- Carries the docking slide of a wafer load port and the top of its door lift. In mm: x from the middle, y towards the tool, z from the floor.
- Held at the frame's front, y -8, and on two brackets 12 thick at x ±133.5, tops at z 820.
- Dock rails: x ±75, y -302 to -132, seats at z 832.
- Dock drive: a housing 54 wide, y -365 to -305, hangs down to z 809. Its motor, 42 square, goes on in front of it to y -427. A nut bracket 30 wide hangs to z 818 and travels from y -294 to -210.
- Lift: an upright ball screw at y -50 runs in a 608 bearing (22 × 7). Its NEMA 23 motor hangs near y -180, and the belt needs 5 of take-up.
- A deck's skirts enclose it, 375 apart.
- It also holds a nose in front, on four ribs with eight M4 screws from below, four posts under the deck, the slide's two end stops and two sensors, and cable holders. Cables pass through it at x -172 and 112, y -185, and the leads of the nose's buttons at its front edge, x 100 to 140.
- Loads: 300 N pod set-down at y -236; 465 N along the ball screw.
- Fitters' hours are scarce. 600 a year.

Rails, dock drive, lift motor and ball screw must all stand true to each other. Milling their seats in one 6061-T6 plate does that without shims. The plate is 375 × 394 × 12, anodised.

- **Thickness:** the bearing sits 7 deep from above, on a shoulder 5 thick that takes the lift's weight. In the rear edge, 12 leaves 3 of metal on each side of the M6 threads.
- **Drive cut-out:** it is open to the front, so the dock drive can sink into the plate. It is 56 wide round the housing, then 34 wide for the nut bracket, with 2 free on each side. It ends at y -206, 4 past the bracket's last position.
- **Motor:** pilot hole and screw holes are slots, 5 longer than wide. The motor slides in them to tension the belt, guided by its pilot. Centred on y -180, they let it out 1 too far: the motor is 57 square and then reaches y -211, where the docked nut bracket, at y -210 and 2 below the plate, strikes it. So the pilot's slot and the four screw slots lie 1.5 nearer the tool, the pilot's at y -178.5; that keeps the 5 of take-up, from y -181 to -176, and leaves 0.5 free.
- **Location:** two dowels fix the plate to the frame, and screws hold it there and on the brackets.

The model, in CadQuery:

```python
"""Stage base. Carries the dock's rails and drive, the lift motor and the ball screw's fixed bearing."""

import cadquery as cq

SIDES = (-1, 1)
SHEET = 1.5
PRESS, BEARING_PRESS = 0.02, 0.015  # how much smaller the hole is
POD_DOCKED = 166
DOCK_STROKE = 70
POD_Y = -POD_DOCKED - DOCK_STROKE
FRAME_FRONT = -8
FRAME_BACK = 8
DECK_W = 378
BASE_TOP, BASE_BOTTOM, BASE_FRONT = 832, 820, -402
BASE_T, BASE_MIDDLE = BASE_TOP - BASE_BOTTOM, (BASE_TOP + BASE_BOTTOM) / 2
BUTTON_X = 124
LUGS_X = (90, 160)
DECK_POSTS = [(s * 46, y) for y in (-50, -385) for s in SIDES]
POST_STUD_D = 8
WEDGE_W = 282
GUSSET_T = 12
GUSSET_X = WEDGE_W / 2 - SHEET - GUSSET_T / 2
CLIP_ARM = 9
CLIP_T = 1.6
MOUNT_FLOOR = 2
LARGE_BUSH = 19
BASE_RUN_X = 112
LAMP_RUN_X = -165
DOCK_LOOP_AT = (-179, -220)
DOCK_RAIL_X = 75
DOCK_RAIL_Y = -217
DOCK_RAIL_W = 12
DOCK_RAIL_PITCH = 25
SADDLE_FRONT = -58
SADDLE_BACK = 26
DOCK_THRUST_Y = -305
DOCK_MOTOR_Y = -365
DOCK_STOP_X = 47
DOCK_STOP_D = 8
HOUSING_HALF = 27
BALL_SCREW_Y = -50
LIFT_MOTOR_Y = -180
LIFT_SLOTS_Y = LIFT_MOTOR_Y + 1.5  # keeps the motor, slid right out, 0.5 off the docked nut bracket
BELT_TAKE_UP = 5
TOP_BEARING_D = 22
TOP_BEARING_T = 7
NEMA23_PILOT = 38.2
RAIL_PIN_D = 4
DOWEL_D, DOWEL_L = 6, 20
SUNK_M6 = FRAME_BACK - 6.5

PITCH = {3: 0.5, 4: 0.7, 6: 1}
CLEARANCE = {4: 4.5, 6: 6.6}
COUNTERBORE = {4: 8, 6: 11}

DOCK_RAIL_PINS = [(DOCK_RAIL_X + (DOCK_RAIL_W + RAIL_PIN_D) / 2, DOCK_RAIL_Y + s * 62.5) for s in SIDES]
DOCK_STOPS = [(-DOCK_STOP_X, y) for y in (POD_Y + SADDLE_FRONT - DOCK_STOP_D / 2, POD_Y + SADDLE_BACK + DOCK_STROKE + DOCK_STOP_D / 2)]
BASE_BUSHES = [(x, -185) for x in (-172, BASE_RUN_X)]
BASE_MOUNTS = [(BASE_RUN_X, -62), (80, -95), (BASE_RUN_X, -145), (80, -328), (BASE_RUN_X, -230)]
UNDER_MOUNTS = [(LAMP_RUN_X, -135), (LAMP_RUN_X, -50), (-72, -320), (-72, -382), (-55, -255), (-55, -335)]

BASE_TOP_SCREWS = [(s * GUSSET_X, y) for s in SIDES for y in (-60, -210, -360)]
LUG_SCREWS = [(s * x, y) for x in LUGS_X for s in SIDES for y in (-392, -366)]
DOCK_SENSOR_SCREWS = [(DOCK_STOP_X, y) for y in (-288, -134)]
DOCK_RAIL_SCREWS = [(s * DOCK_RAIL_X, DOCK_RAIL_Y + k * DOCK_RAIL_PITCH) for s in SIDES for k in range(-3, 4)]
HOUSING_SCREWS = [(s * 34.5, y) for s in SIDES for y in (DOCK_THRUST_Y - 9, DOCK_MOTOR_Y + 9)]
CAP_SCREWS = [(s * 23, BALL_SCREW_Y) for s in SIDES]


def tap(body, seat, points, d, length):
    """Tapped holes for screws whose heads bear on the seat plane: two pitches past their tips and drilled two more."""
    pitch = PITCH[d]
    return (
        body.copyWorkplane(cq.Workplane(seat))
        .pushPoints(points).hole(d, length + 2 * pitch)
        .pushPoints(points).hole(d - pitch, length + 4 * pitch)
    )


def pocket(w, y0, y1):
    """A cutter through the base, symmetric about x = 0, with its back corners rounded."""
    return (
        cq.Workplane("XY", origin=(0, y0, BASE_BOTTOM))
        .box(w, y1 - y0, BASE_T, centered=(True, False, False))
        .edges("|Z and >Y").fillet(4.5)
    )


half = DECK_W / 2 - SHEET
top = cq.Workplane("XY", origin=(0, 0, BASE_TOP))

piece = (
    cq.Workplane("XY", origin=(0, BASE_FRONT, BASE_BOTTOM))
    .box(2 * half, FRAME_FRONT - BASE_FRONT, BASE_T, centered=(True, False, False))
)

# dock drive
piece = piece.cut(pocket(2 * (HOUSING_HALF + 1), BASE_FRONT - 1, DOCK_THRUST_Y + 4))
piece = piece.cut(pocket(2 * 17, DOCK_THRUST_Y, POD_Y + SADDLE_FRONT + DOCK_STROKE + 18))

# the buttons' leads
leads = (
    cq.Workplane("XY", origin=(BUTTON_X - 4, BASE_FRONT, BASE_MIDDLE))
    .box(40, 52, BASE_T)
    .edges("|Z").fillet(8.5)
)
piece = piece.cut(leads)

# The lift motor slides in slots to tension its belt, guided by its NEMA 23 pilot
bolts = [(a * 47.14 / 2, LIFT_SLOTS_Y + b * 47.14 / 2) for a in SIDES for b in SIDES]
for centres, d, floor in (([(0, LIFT_SLOTS_Y)], NEMA23_PILOT, 0), (bolts, CLEARANCE[4], 0), (bolts, COUNTERBORE[4], 7.5)):
    piece = (
        piece.copyWorkplane(top)
        .pushPoints(centres)
        .slot2D(d + BELT_TAKE_UP, d, 90)
        .cutBlind(floor - BASE_T)
    )

piece = (
    piece.copyWorkplane(top)
    .pushPoints([(0, BALL_SCREW_Y)]).cboreHole(18, TOP_BEARING_D - BEARING_PRESS, TOP_BEARING_T)  # bearing 608
    .pushPoints(BASE_BUSHES).hole(LARGE_BUSH)
    .pushPoints(DECK_POSTS).hole(POST_STUD_D)
    .pushPoints(DOCK_STOPS).hole(DOCK_STOP_D - PRESS)
    .pushPoints(DOCK_RAIL_PINS).hole(RAIL_PIN_D - PRESS)
    .pushPoints(BASE_TOP_SCREWS).cboreHole(CLEARANCE[6], COUNTERBORE[6], 6.5)
    # tapped right through
    .pushPoints(DOCK_RAIL_SCREWS + DOCK_SENSOR_SCREWS).hole(3)
    .pushPoints(HOUSING_SCREWS + CAP_SCREWS + LUG_SCREWS).hole(4)
)

# Back edge, against the frame
dowel_plane = cq.Plane(origin=(0, FRAME_FRONT + 10, BASE_MIDDLE), xDir=(1, 0, 0), normal=(0, 1, 0))
piece = (
    piece.copyWorkplane(cq.Workplane(dowel_plane))
    .pushPoints([(s * 110, 0) for s in SIDES])
    .hole(DOWEL_D - PRESS, DOWEL_L + 2)
)
frame_seat = cq.Plane(origin=(0, SUNK_M6, BASE_MIDDLE), xDir=(1, 0, 0), normal=(0, 1, 0))
piece = tap(piece, frame_seat, [(x, 0) for x in (-165, -60, 60, 165)], 6, 25)

# Deck screws in both sides
for s in SIDES:
    deck_seat = cq.Plane(origin=(s * DECK_W / 2, 0, BASE_MIDDLE), xDir=(0, 1, 0), normal=(s, 0, 0))
    piece = tap(piece, deck_seat, [(y, 0) for y in (-50, -207, -364)], 4, 10)

# Tie mounts above and below, and the loop's P-clip
mount_seat = cq.Plane(origin=(0, 0, BASE_TOP + MOUNT_FLOOR), xDir=(1, 0, 0), normal=(0, 0, 1))
piece = tap(piece, mount_seat, BASE_MOUNTS, 3, 6)
under_seat = cq.Plane(origin=(0, 0, BASE_BOTTOM - MOUNT_FLOOR), xDir=(1, 0, 0), normal=(0, 0, -1))
piece = tap(piece, under_seat, [(x, -y) for x, y in UNDER_MOUNTS], 3, 6)  # seen from below, y runs the other way
clip_seat = cq.Plane(origin=(0, 0, BASE_TOP + CLIP_T), xDir=(1, 0, 0), normal=(0, 0, 1))
piece = tap(piece, clip_seat, [(DOCK_LOOP_AT[0] + CLIP_ARM, DOCK_LOOP_AT[1])], 3, 6)

result = piece
```
